Needed: 400 fixed end stops a year, two for each truck, to halt a steered drive unit that overruns its switches.

Datum: the underside of a 20 mm steel shelf, at a 13.5 mm through hole that lies 111 mm from the steering axis. The two holes are 116° either side of the middle position.

- The turning gear's top face is 23 mm below the shelf.
- A dog on the gear, 20 mm in diameter and on the same radius, reaches up to 13 mm below the shelf.
- The unit must turn freely to 98° and be stopped by 110°.
- The motor can push with 550 N·m at the steering axis.
- Tools reach the shelf from above only, once the gear is in place.

The dog pushes with 550 / 0.111 = 5.0 kN, always sideways. A round post takes that without having to be turned to face it, and one M12 screw from above holds it.

The post is 20 mm in diameter, so it meets the dog at 106°. It is 20 mm long, which leaves 3 mm over the gear and catches the upper 7 mm of the dog.

The push acts about 16.5 mm below the shelf and tips the post with 82 N·m. An M12 screw clamps with some 40 kN. On a 10 mm radius that resists 400 N·m, and friction alone holds about 6 kN, so the post neither tips nor slides.

C45 bright bar is sawn to length and tapped M12 right through, then zinc-plated. The outside needs no machining.

CAD program (CadQuery, mm):

```python
"""Steering stop. z runs up from its free lower end; the shelf's underside is at z = 20."""

import cadquery as cq

DOG_D, STOP_H = 20, 20

bore = 12
d = DOG_D
length = STOP_H

ring = cq.Workplane("XY").circle(d / 2).circle(bore / 2).extrude(length)

result = ring
```
